- Insulates one coil side from the earthed steel core of a 400 V servo motor. The drive's link is at 560 V.
- Slot, measured from the motor's axis: 4.05 mm wide at 23 mm, 7.5 mm wide at 32.8 mm, with 1.5 mm corner radii at the bottom. The core is 100 mm long with sharp punched ends.
- A wedge 0.5 mm thick closes the slot from 23.05 to 23.55 mm.
- 54 wires of 0.79 mm must fit inside; they need about 45 mm².
- Pushed in from one end before winding, varnished after it.
- A sensor switches the motor off at 130 °C.
- 18,000 a year.

Every tenth of a millimetre here is taken from the copper, so the wall is 0.25 mm of polyester film. With 0.05 mm of play to the slot, about 46 mm² remains for the wires. Polyester is cheap and tough, and the 130 °C switch-off suits it.

The liner follows both flanks and the bottom of the slot and is open toward the bore, so wires can drop in. Its edges stop 23.6 mm from the axis, just short of the wedge.

It is 105 mm long. The 2.5 mm that stands out at each end keeps the wires off the sharp edges of the core and lengthens the path over the surface.

The blanks are cut by laser, which needs no tool, and creased hot over a form of the slot so that they keep their shape while being pushed in.

The model, in FreeCAD:

```python
"""Slot liner."""

import math
import FreeCAD as App
import Part
from FreeCAD import Vector

SHEET, SHEETS = 0.5, 200  # M400-50A electrical steel, with an insulating bonding varnish on both faces
STACK_L = SHEET * SHEETS
SLOTS = 18
SLOT_START = 23
SLOT_END = 32.8
SLOT_R = 1.5
TOOTH_W = 4
SLOT_PITCH = 360 / SLOTS
LINER_T = 0.25
WEDGE_T = 0.5
CUFF = 2.5
SLOT_PLAY = 0.05  # liners and wedges slide in; the varnish fills it


def prism(points, z, height):
    """A prism through (u, v) corners, from z up; a third number rounds that corner."""
    corners = [Vector(p[0], p[1], z) for p in points]
    solid = Part.Face(Part.makePolygon(corners + corners[:1])).extrude(Vector(0, 0, height))
    for u, v, radius in (p for p in points if len(p) == 3):
        edges = [e for e in solid.Edges
                 if math.hypot(e.CenterOfMass.x - u, e.CenterOfMass.y - v) < 1e-4]
        solid = solid.makeFillet(radius, edges)
    return solid


def slot_flank(u, inset=0):
    """Half the width of a slot at u from the axis; the teeth are parallel."""
    half = math.radians(SLOT_PITCH / 2)
    return u * math.tan(half) - (TOOTH_W / 2 + inset) / math.cos(half)


def slot_corners(start, inset=0):
    """A slot that lies along x, from start outward, less a lining of that thickness."""
    end = SLOT_END - inset
    return [(start, -slot_flank(start, inset)), (end, -slot_flank(end, inset), SLOT_R - inset),
            (end, slot_flank(end, inset), SLOT_R - inset), (start, slot_flank(start, inset))]


LINER_START = SLOT_START + WEDGE_T + 2 * SLOT_PLAY
LINER_L = STACK_L + 2 * CUFF

liner = prism(slot_corners(LINER_START, SLOT_PLAY), -CUFF, LINER_L)
liner = liner.cut(prism(slot_corners(SLOT_START, SLOT_PLAY + LINER_T), -CUFF, LINER_L))

result = liner
Part.show(result)
```
